The mains inlet of a bench incubator needs a stiff, earthed wall at the back. Take the middle of the wall's outer face at base level as origin, x to the right as seen from the incubator's front, and z up. The inlet snaps into a 47.5 × 27.5 mm opening in 1.5 mm sheet, centred at x 38, z 21.5; plugging in a cord pushes with up to 50 N. The wall stands on a steel base, with M4 screws at x ±70 and an M4 earth stud with a 5.5 mm weld collar at x −8, all 11 mm inwards. The plastic housing shows it through an arch 160 mm wide and 76 high. Housing ribs at x ±45 stand 0.5 mm inside it near the top, and others start at z 81. 1,500 are wanted yearly, for rooms where liquids are spilled.

The inlet's snaps settle the sheet at 1.5 mm, and earthing calls for metal, so I use DC01 steel. One bend turns the wall into its own foot: a flange 18 mm deep that the screws and the stud pass through.

The wall is 168 × 80 mm. It overlaps the arch by 4 mm at each side and at the top, so no gap shows, and it stays 1 mm below the upper ribs. A 50 N push at the inlet bends the foot with 50 × 21.5 = 1,075 N mm. Spread over the 168 mm width that is about 17 MPa, and more near the screws. If the wall leans in, the ribs near its top catch it after 0.5 mm.

Screw holes are 4.5 mm. The earth hole is 6 mm, to drop over the stud's collar and let the flange lie flat.

The blank is laser cut, bent to a 1.5 mm inside radius and powder coated, with the earth point and the inlet's seat masked.

The model, in CadQuery:

```python
"""Rear panel, placed as in the incubator: the brief's origin lies at (0, 98.5, 12) here, and y runs outwards."""

import cadquery as cq


def pairs(*spots):
    """Each spot and its mirror image across the middle."""
    return [(side * x, y) for x, y in spots for side in (-1, 1)]


FOOT_H, BASE_T, SHEET = 10, 2, 1.5
BASE_Z = FOOT_H + BASE_T
BACK_Y, BACK_W, BACK_H, FLANGE = 98.5, 168, 80, 18
BACK_SCREWS, EARTH = pairs((70, 87.5)), (-8, 87.5)
FLANGE_HOLES = [(BACK_SCREWS, 4.5), ([EARTH], 6)]
INLET_X, INLET_Z, INLET_CUT = 38, 33.5, (47.5, 27.5)

panel = (
    cq.Workplane("YZ", origin=(0, BACK_Y, BASE_Z))
    .polyline([(0, 0), (0, BACK_H), (-SHEET, BACK_H), (-SHEET, SHEET), (-FLANGE, SHEET), (-FLANGE, 0)])
    .close()
    .extrude(BACK_W / 2, both=True)
)
for inset in (0, SHEET):
    bend = cq.selectors.NearestToPointSelector((0, BACK_Y - inset, BASE_Z + inset))
    panel = panel.edges("|X").edges(bend).fillet(2 * SHEET - inset)

panel = panel.cut(
    cq.Workplane("XY", origin=(INLET_X, BACK_Y, INLET_Z)).box(INLET_CUT[0], 3 * SHEET, INLET_CUT[1])
)
for spots, d in FLANGE_HOLES:
    panel = panel.cut(
        cq.Workplane("XY", origin=(0, 0, BASE_Z)).pushPoints(spots).circle(d / 2).extrude(SHEET)
    )

result = panel
```
